600,000 a year: that is the call for this stator sheet, 120 to each 60 mm stack of a servo motor.

All sizes are from the shaft's axis.
- Rotor: six poles, 61 mm over its band, 3,000 rpm, so 150 Hz in the iron. It needs at least 0.4 mm of running gap.
- Winding: nine coils, each spanning 60°, two sides each, one side to a slot. The 0.8 mm wires go in from the bore. Each side needs 45 mm² for wire, plus film and play of 0.37 mm at the walls.
- Housing: aluminium, bore 103 H7 (up to 0.035 over), warmed and slid over the stack. It outgrows steel by 0.0012 mm a kelvin and must still grip at 140 °C.
- A 5 mm dowel in the housing points inward, its tip 49.5 from the axis, and clocks the stack.

The sheets must hold together as a stack before winding.

At 150 Hz, 0.5 mm sheet of M400-50A keeps iron loss low enough, and 120 make up the 60 mm. At this number a progressive die pays.

Nine coils with two sides each ask for 18 slots. Teeth are 5.2 mm wide with parallel flanks, so their flux density stays even. A pole spans three teeth and half its flux turns each way, which needs 1.5 × 5.2 = 7.8 mm of yoke; there is 7.6. Slot bottoms are round, so the film lies against them without a crease. The mouths are 2.5 mm, wide enough for 0.8 mm wire.

The bore of 62 leaves 0.5 mm to the rotor. The outside is 103.18: of that 0.18 mm, the housing's tolerance takes 0.035 and 120 K of warming 0.144, so it just grips at 140 °C. That leaves 0.001 for the sheet itself, so 103.18 is its least size and the die's tolerance lies wholly above it.

The dowel's slot, 5.05 wide, and three half-round notches for weld seams all lie behind teeth, where the yoke is deepest. Even so, the dowel's slot leaves a neck of only 6.7 mm to the winding slot on either side, 14% under the 7.8; for a few millimetres the iron there works at up to 1.16 times the teeth's flux density.

The model, in CadQuery:

```python
"""Lamination."""

from math import cos, radians, sin, tan
import cadquery as cq

FRAME = 119
STATOR_PIN = (5, 10)
STATOR_D, STATOR_BORE = 103, 62
SHRINK_FIT = 0.18  # the frame grows 0.0012 a kelvin more than the core: with its bore at the top of H7 it still grips at 140 C
SHEET_T = 0.5
SLOTS, TOOTH_W, SLOT_MOUTH, SLOT_TOP, SLOT_BOTTOM = 18, 5.2, 2.5, 32, 44
SLOT_LEAN = 180 / SLOTS
SLOT_R = SLOT_BOTTOM - (SLOT_BOTTOM + TOOTH_W / 2) / (1 + sin(radians(SLOT_LEAN)))
SEAMS, SEAM_D, FIRST_SEAM = 3, 3, 40  # weld notches lie behind teeth, where the yoke is deepest
STATOR_KEYWAY_W, STATOR_KEYWAY_R = STATOR_PIN[0] + 0.05, FRAME / 2 - STATOR_PIN[1] - 0.3
FIRST_SLOT = -10


def polar(r, angle):
    return r * cos(radians(angle)), r * sin(radians(angle))


def circle_of(d, count, first=45):
    return [polar(d / 2, first + 360 * k / count) for k in range(count)]


def slope(height, angle):
    return height * tan(radians(angle))


SEAM_NOTCHES = circle_of(STATOR_D, SEAMS, FIRST_SEAM)


def slot_half_width(u, inset=0.0):
    """Half a slot's width at u from the axis; the teeth have parallel flanks."""
    return slope(u, SLOT_LEAN) - (TOOTH_W / 2 + inset) / cos(radians(SLOT_LEAN))


def slot_section(inset, top, z=0.0):
    """The slot on +x from top to its round bottom, inset from flanks and bottom."""
    near, centre = slot_half_width(top, inset), SLOT_BOTTOM - SLOT_R
    r = SLOT_R - inset
    dx, dy = polar(r, 90 + SLOT_LEAN)
    return (
        cq.Workplane("XY", origin=(0, 0, z))
        .moveTo(top, -near)
        .lineTo(centre + dx, -dy)
        .threePointArc((centre + r, 0), (centre + dx, dy))
        .lineTo(top, near)
        .close()
    )


slot = slot_section(0, SLOT_TOP).extrude(SHEET_T).val()
slots = (
    cq.Workplane("XY")
    .polarArray(0, FIRST_SLOT, 360, SLOTS)
    .eachpoint(lambda loc: slot.moved(loc))
)

lamination = (
    cq.Workplane("XY")
    .circle((STATOR_D + SHRINK_FIT) / 2)
    .circle(STATOR_BORE / 2)
    .extrude(SHEET_T)
    .cut(slots)
    .polarArray(STATOR_BORE / 2, FIRST_SLOT, 360, SLOTS)
    .rect(4, SLOT_MOUTH)
    .cutBlind(SHEET_T)
    .pushPoints(SEAM_NOTCHES)
    .circle(SEAM_D / 2)
    .cutBlind(SHEET_T)
    .pushPoints([(-STATOR_KEYWAY_R - STATOR_PIN[1] / 2, 0)])
    .rect(STATOR_PIN[1], STATOR_KEYWAY_W)
    .cutBlind(SHEET_T)
)

result = lamination
```
